Background: the side bars of a wearable leg frame swing on steel axles at knee and ankle. Each bar needs a bearing in its hole.

Requirements:
- Bar: hard-anodised aluminium, 5 mm thick, with a reamed 11 mm hole.
- Axle: steel, 7.92 mm, with shoulders 6.3 mm apart.
- A 0.5 mm plastic shim lies on each face of the bar, with an 11.6 mm hole round the bearing.
- Radial load up to about 900 N; swing of up to 45° at the knee and 90° at the ankle, at walking pace.
- The bearing must stay in the bar when the joint is taken apart.
- Little play, since angles are measured at these joints.
- 50 a year.

Slow swinging under load, in little room, calls for a plain bearing. Phosphor bronze runs well on a greased steel axle and bears the pressure: 900 N over 8 × 5.4 mm is 21 MPa. It does not lubricate itself, so the bore is greased at assembly and again whenever the joint is taken apart.

The outside is 11.04 mm for the 11 mm hole, so the press fit holds it in the bar. Pressing closes the bore by about 0.03 mm. It is therefore reamed to 8.00 mm and ends near 7.97, with 0.05 mm of running play on the axle.

At 6 mm the bush is longer than the bar is thick. It stands out 0.5 mm on each side, inside the shims' holes, which gains bearing length and still leaves 0.3 mm between the shoulders.

Edges are chamfered 0.3 mm, outside to start the press and inside to start the axle. Outside and bore are made in one chucking, so they run true to each other.

The model, in build123d:

```python
"""Pivot bush."""

from itertools import accumulate
from build123d import *

PRESS = 0.04
EDGE = 0.3
AXLE_D = 8
BUSH_D, BUSH_L = 11, 6


def steps(start, *rounds):
    """One side of a turned outline, as (radius, z): from z = start through rounds of (diameter, length)."""
    ends = list(accumulate((length for _, length in rounds), initial=start))
    return [(d / 2, z) for (d, _), a, b in zip(rounds, ends, ends[1:]) for z in (a, b)]


def half_section(outside, inside=None):
    """The sketch that a turned piece is revolved from."""
    inside = inside or [(0, outside[0][1]), (0, outside[-1][1])]
    with BuildSketch(Plane.XZ) as half:
        Polygon(*outside, *inside[::-1], align=None)
    return half.sketch


with BuildPart() as bush:
    revolve(half_section(steps(-BUSH_L / 2, (BUSH_D + PRESS, BUSH_L)), steps(-BUSH_L / 2, (AXLE_D, BUSH_L))), Axis.Z)
    chamfer(bush.edges().filter_by(GeomType.CIRCLE), EDGE)

result = bush.part
```
